This part backs the flat run of a rubber track on a stair climber, and carries the plastic strip on which the belt slides. Distances run from the low wheel's axle; heights are below that axle.

- The track bay is 35 mm wide between two plates. Only the inner plate has holes for this part: 6.6 mm, at 75, 200, 325, 450, 550 and 640 mm, 27.1 mm down. It is on the left in one track and on the right in the other.
- The strip's back lies 34.6 mm down. Its 4.5 mm screw holes are on the bay's middle line at 62, 185, 356, 527 and 650 mm.
- A wheel of 45.2 mm radius turns at 0, one of 46.5 mm radius at 712 mm.
- A stair edge can press up with 860 N anywhere along the part.
- Wet and grit get in.
- 400 a year, one design for both tracks.

The belt needs backing as close to both wheels as possible, so the bar runs from 35 to 677 mm. A square end there would cut into the wheels: its upper corner would be 40 mm from the axle. I mitre both ends at 45°, which leaves 4.0 mm to one wheel and 2.7 mm to the other.

35 x 15 mm aluminium flat bar fills the bay and needs little more than sawing, drilling and tapping. Extruded bar can be some 0.4 mm over width, though, which would hold the outer plate off. The rail is therefore 34.8 mm wide, +0/-0.2 mm, and any bar over that is milled down before it is drilled, as most will be. Screwed against the inner plate, it leaves at least 0.2 mm to the outer one. Its middle then lies 0.1 to 0.2 mm off the bay's, within the 0.25 mm that the strip's 4.5 mm holes leave round an M4 screw. The worst load is on the end, 40 mm beyond the first plate screw: 860 N x 40 mm is 34 N m, or about 28 MPa through the tapped section.

The six M6 threads are repeated on both sides, 12 mm deep, so the same rail serves either track. Five M4 threads go right through for the strip, which can then be replaced from below.

The model, in CadQuery:

```python
"""Floor rail: x from the rail's middle line, y from a point 21 mm behind the low wheel's axle, z up from the strip's back, which lies 34.6 mm below that axle."""

import cadquery as cq

SIDES = (1, -1)
BAY = 35
RAIL_WIDE = BAY - 0.2  # +0/-0.2: bar over this width is milled down, so that it can't hold the outer plate off
RAIL_HIGH = 15
RAIL_BACK = 14
FLOOR_RAIL = dict(start=21, length=670, side=(54, 179, 304, 429, 529, 619), under=(41, 164, 335, 506, 629))
THREAD_PITCH = {3: 0.5, 4: 0.7, 5: 0.8, 6: 1, 8: 1.25, 12: 1.75}


def tap_drill(m):
    return round(m - THREAD_PITCH[m] + 0.01, 1)


def side_holes(rail, s, m, depth):
    """The threads in one side of the rail; a blind thread has three pitches of drilled hole under it."""
    holes = cq.Workplane("YZ", origin=(s * RAIL_WIDE / 2, 0, RAIL_HIGH / 2)).pushPoints([(y, 0) for y in rail["side"]])
    threads = holes.circle(m / 2).extrude(-s * depth)
    drilled = holes.circle(tap_drill(m) / 2).extrude(-s * (depth + 3 * THREAD_PITCH[m]))
    return threads.union(drilled)


rail = FLOOR_RAIL

near, far = RAIL_BACK, rail["length"] - RAIL_BACK
part = (
    cq.Workplane("YZ")
    .polyline([(near, 0), (far, 0), (far - RAIL_HIGH, RAIL_HIGH), (near + RAIL_HIGH, RAIL_HIGH)])
    .close()
    .extrude(RAIL_WIDE / 2, both=True)
)
for s in SIDES:
    part = part.cut(side_holes(rail, s, 6, 12))
part = part.cut(cq.Workplane("XY").pushPoints([(0, y) for y in rail["under"]]).circle(4 / 2).extrude(RAIL_HIGH))

result = part
```
